- Covers the last stretch of a chip conveyor's 60° incline, below the level head. It forms one hood with the head's cover, and the hood comes off when the belt is changed.
- Datum: the knee line, where the tops of the two flange bars turn from 60° to level. Distances run down the slope from it.
- The bars lie 184 to 214 mm either side of the centreline. M8 threads sit under them at 77.7 and 232.7 mm, 199 mm from the centreline.
- The incline's own cover ends at 262 mm and comes off separately.
- The head's cover is 368 mm wide outside, stands 100 mm above the bars, and ends in a mitre at the knee line.
- Cleats carrying tangled chips pass 32 mm below the bars' tops.
- Coolant splash and stray chips from inside; no one stands on it.
- 150 needed a year.

The knee has to continue the head cover's shape down the slope and sit on both bars. It is a hat section in 2 mm S235: a top, two sides and two flanges, laser cut, folded four times, then welded to the head's cover and painted. Nests get 32 + 98 = 130 mm between the cleats' tips and the top.

The hood turns by 60°, so each part is mitred by 30°. The flanges end at the knee line, while the top runs about 55 mm further to meet the level cover. Only the sides are cut on the slant; top and flanges end square, which keeps the blank's outline simple.

The flanges are 260 mm long. That leaves 2 mm to the incline's cover, so either can be lifted without the other. Holes of 10 mm for the M8 bolts give 1 mm of play all round, which a welded hood needs to find all its threads.

CAD program (OpenSCAD, mm):

```openscad
// Hood knee. x runs up the slope from the incline's foot, and the knee line lies at x = KNEE_S, 1527.7 mm.
// The flanges stand on z = 0, the tops of the bars; y = 0 is the centreline.

$fn = 96;

HALF = 184;
ANGLE = 60;
SIN = sin(ANGLE);
COS = cos(ANGLE);
MITRE = tan(ANGLE / 2);
DEPTH = 168;
COVER_H = 100;
COVER_T = 2;
NECK_Z = 1097;
FLANGE_Z = 1407;
SEAM_S = NECK_Z / SIN;
KNEE_S = (FLANGE_Z - DEPTH * COS) / SIN;
FLANGE_W = 30;
FLANGE_Y = HALF + FLANGE_W / 2;
KNEE_BOLTS = [1295, 1450];
CLEAR_M8 = 9;
SIDES = [-1, 1];

start = SEAM_S + 1;
end = KNEE_S;
bolts = KNEE_BOLTS;
start_lean = 0;
end_lean = MITRE;

edge = HALF + FLANGE_W;
side = HALF - COVER_T;
bend = 2 * COVER_T;
eps = 0.1;

function reversed(points) = [for (i = [len(points) - 1 : -1 : 0]) points[i]];

// A quarter turn about c, from angle a to angle b.
function arc(c, r, a, b) =
    let (n = ceil($fn / 4))
    [for (i = [0 : n]) c + r * [cos(a + (b - a) * i / n), sin(a + (b - a) * i / n)]];

// The section of the bent strip: a hat with a flange on each side.
// The inner radii are COVER_T, the outer ones bend.
module folded() {
    top = [side - COVER_T, COVER_H - bend];
    foot = [side + bend, bend];
    half = concat(
        arc(top, bend, 90, 0),
        arc(foot, COVER_T, 180, 270),
        [[edge, COVER_T], [edge, 0]],
        arc(foot, bend, 270, 180),
        arc(top, COVER_T, 0, 90)
    );
    polygon(concat(half, reversed([for (p = half) [-p.x, p.y]])));
}

module across(width) {
    rotate([90, 0, 0])
        linear_extrude(width, center = true)
            children();
}

// One end of the cover, from below its flanges to above its top.
function cut(x, lean) =
    let (top = x + lean * (COVER_H - bend))
    concat(
        [[x, -eps]],
        lean != 0 ? [[x, bend], [x + lean * bend, bend], [top, COVER_H - bend]] : [],
        [[top, COVER_H + eps]]
    );

module cover() {
    difference() {
        intersection() {
            translate([start - COVER_H, 0, 0])
                rotate([90, 0, 90])
                    linear_extrude(end - start + 2 * COVER_H)
                        folded();
            across(2 * (edge + eps))
                polygon(concat(cut(end, end_lean), reversed(cut(start, start_lean))));
        }
        for (x = bolts, s = SIDES)
            translate([x, s * FLANGE_Y, -eps])
                cylinder(r = CLEAR_M8 / 2 + 0.5, h = COVER_T + 2 * eps);
    }
}

cover();
```
